- Job: one of four corner posts that hang a battery bay under a vehicle's deck and anchor the axle's links.
- Datum: the bay's underside. The deck crossmember's underside is 173 mm above it; the post is welded there.
- At the foot, bay tubes 40 mm wide and 25 mm high are welded to two neighbouring sides.
- On the side facing the axle, two upright 4 mm plates are welded on by their edges, with 32.4 mm between them. They carry two link pins, 6 mm below and 114 mm above the datum.
- Hard braking puts 4.6 kN through the lower pin and 3.1 kN the opposite way through the upper one.
- Splashed with water and road dirt.
- 400 a year.

Braking decides the section. The lower pin lies just below the bay's tubes, which take most of its force directly. The upper pin's 3.1 kN bends the post between its ends: 3,100 × 114 × 59 / 173 gives about 121 N m.

A 40 × 40 × 3 mm tube has a section modulus of 4,860 mm³, so the stress is 25 MPa. Strength alone would allow less, but the width has a second job. The link plates measure 40.4 mm over their outer faces, so on a 40 mm tube they land over its side walls. On a wider tube they would push on the thin face between the walls.

The post is S235 for easy welding, sawn square at both ends to 173 mm. It has no holes; everything is welded to it.

CAD program (build123d, mm):

```python
"""Bay post."""

from build123d import *

RIVET_HOLE = 6
TUBE, TUBE_CORNER = 40, 4
TUBE_WALL = 3
DECK_TOP = 515
DECK_UNDER = DECK_TOP - TUBE
BAY_UNDER = 302
BAY_POST = DECK_UNDER - BAY_UNDER
UP = (Align.CENTER, Align.CENTER, Align.MIN)
CUT = Mode.SUBTRACT


def rod(d, z0, z1, places=((0, 0),), plane=Plane.XY, mode=Mode.ADD):
    """Cylinders from z0 to z1 on a plane."""
    with Locations(*[plane.location * Pos(x, y, min(z0, z1)) for x, y in places]):
        Cylinder(d / 2, abs(z1 - z0), align=UP, mode=mode)


def bore(d, z0, z1, places=((0, 0),), plane=Plane.XY):
    rod(d, z0, z1, places, plane, CUT)


def square_tube(w, h, wall, corner, length, start=0):
    with BuildSketch(Plane.XY.offset(start)) as sketch:
        RectangleRounded(w, h, corner)
        RectangleRounded(w - 2 * wall, h - 2 * wall, corner - wall, mode=CUT)
    extrude(sketch.sketch, length)


SIDE = Plane((0, 0, 0), x_dir=(1, 0, 0), z_dir=(0, 1, 0))  # x, -z; its normal is +y
length = BAY_POST
height = TUBE
pilots = ()
mitres = (0, 0)

with BuildPart() as part:
    square_tube(TUBE, height, TUBE_WALL, TUBE_CORNER, length + 2 * TUBE)
    for z, way, mitre in ((0, 1, mitres[0]), (length, -1, mitres[1])):
        split(bisect_by=Plane((0, 0, z + TUBE), z_dir=(mitre, 0, way)), keep=Keep.TOP)
    if pilots:
        bore(RIVET_HOLE, 0, TUBE, [(0, -z - TUBE) for z in pilots], SIDE)
with BuildPart() as placed:
    with Locations((0, 0, -TUBE)):
        add(part.part)

result = placed.part
```
